In the wrist of a palletizing arm an intermediate gear turns at up to 1,410 rpm on a ball bearing of 20 × 47 × 14 mm, and this part carries that bearing from the aluminium cheek of the wrist housing. From the cheek's face the bearing lies 12 to 26 mm out, and the two gear meshes together press on it with up to 1,440 N across the axis; in the cheek there is a Ø20 mm reamed bore, 8.5 mm deep, with an M8 thread below its floor. The gears run in oil, the bearing's inner ring must stand still, and 1,000 pieces are needed a year.

This is a short cantilever, so its root decides. The load acts 19 mm from the cheek: 1,440 N × 19 mm = 27 N m, or 36 MPa in a Ø20 mm section with a 9 mm hole. Turned 42CrMo4 has ample strength for that.

An 8 mm spigot of Ø19.95 mm centres the stud in the cheek. A Ø26 × 12 mm collar rests on the cheek's face and sets the bearing's distance. It also bears on the inner ring alone.

The Ø20 mm seat is 13.8 mm long, 0.2 mm shorter than the bearing. A washer under one M8 screw through the 9 mm hole therefore clamps the inner ring against the collar, and the same screw holds the stud to the cheek.

The part in OpenSCAD (millimetres):

```openscad
// Idler stud.

$fn = 96;

PLAY = 0.05;

start = -8;
end = 25.8;
edge = 0.6;

seat_d = 20 - PLAY;
collar_d = 26;
collar_top = 12;
stud_d = 20;
bore_d = 9;

// A stepped round piece along z. Its edges are chamfered.
module idler_stud() {
    rotate_extrude()
        polygon([
            // outside
            [seat_d / 2 - edge, start],
            [seat_d / 2, start + edge],
            [seat_d / 2, 0],
            [collar_d / 2 - edge, 0],
            [collar_d / 2, edge],
            [collar_d / 2, collar_top - edge],
            [collar_d / 2 - edge, collar_top],
            [stud_d / 2, collar_top],
            [stud_d / 2, end - edge],
            [stud_d / 2 - edge, end],
            // inside
            [bore_d / 2 + edge, end],
            [bore_d / 2, end - edge],
            [bore_d / 2, start + edge],
            [bore_d / 2 + edge, start]
        ]);
}

idler_stud();
```
